This is the part that meets the ground under each leg of a drying rack, 40,000 a year. Its datum is the middle, where a 22 mm square spigot from the leg is saddled over it and welded. Only the two ends should touch, through soft caps about 2.5 mm thick, so that the rack does not rock on uneven paving. The outermost washing line hangs 358 mm to the side. With 7.5 kg on that line alone the 7 kg rack must stay upright. Fully loaded on uneven ground, one end may carry 135 N. The rack is 785 mm wide and this part should not stick out beyond it. It stands on wet ground.

To stay upright, the ends must reach at least 7.5 × 358 / 14.5 = 185 mm from the middle. I take them to 340 mm, nearly under the outermost line and still inside the rack's width.

The bar is round tube, 25 mm with a 1.2 mm wall, which suits a tube bender and round caps. With 135 N on one end, the middle sees 135 × 340 = 46 N·m. Over 510 mm³ that is 90 MPa, which galvanised DX51D takes.

One bend of 13 degrees at 200 mm radius makes a shallow inverted V with 320 mm straights. The ends lie 37.5 mm below the middle, so the bar clears bumps between them. The gentle radius keeps the thin wall from buckling, and there are no holes to weaken the bend. The bar is powder coated after the spigot is welded on.

CAD program (OpenSCAD, mm):

```openscad
// Foot bar. A shallow inverted V about its crown.

$fn = 96;

WALL = 1.2;
FOOT_D = 25;
FOOT_STRAIGHT = 320;
FOOT_BEND_R = 200;
FOOT_SLOPE = 6.5;

BEND_STEPS = 26;
eps = 0.01;

// Solid rod along the bar, each end run on by extra
module rod(d, extra = 0) {
    run = FOOT_STRAIGHT + extra;

    // Each station is [angle around the bend, distance along the straight]
    stations = [
        [-FOOT_SLOPE, -run],
        // Where the bend runs into the straights
        for (i = [0 : BEND_STEPS]) [FOOT_SLOPE * (2 * i / BEND_STEPS - 1), 0],
        [FOOT_SLOPE, run]
    ];
    last = len(stations) - 1;

    points = [
        for (s = stations, j = [0 : $fn - 1])
            let (a = 360 * j / $fn, h = FOOT_BEND_R + d / 2 * sin(a))
            [
                d / 2 * cos(a),
                h * sin(s[0]) + s[1] * cos(s[0]),
                h * cos(s[0]) - s[1] * sin(s[0]) - FOOT_BEND_R
            ]
    ];

    faces = [
        [for (j = [0 : $fn - 1]) $fn - 1 - j],
        for (i = [0 : last - 1], j = [0 : $fn - 1])
            let (k = (j + 1) % $fn)
            [i * $fn + j, i * $fn + k, (i + 1) * $fn + k, (i + 1) * $fn + j],
        [for (j = [0 : $fn - 1]) last * $fn + j]
    ];

    polyhedron(points, faces, convexity = 4);
}

module bar() {
    difference() {
        rod(FOOT_D);
        rod(FOOT_D - 2 * WALL, eps);
    }
}

bar();
```
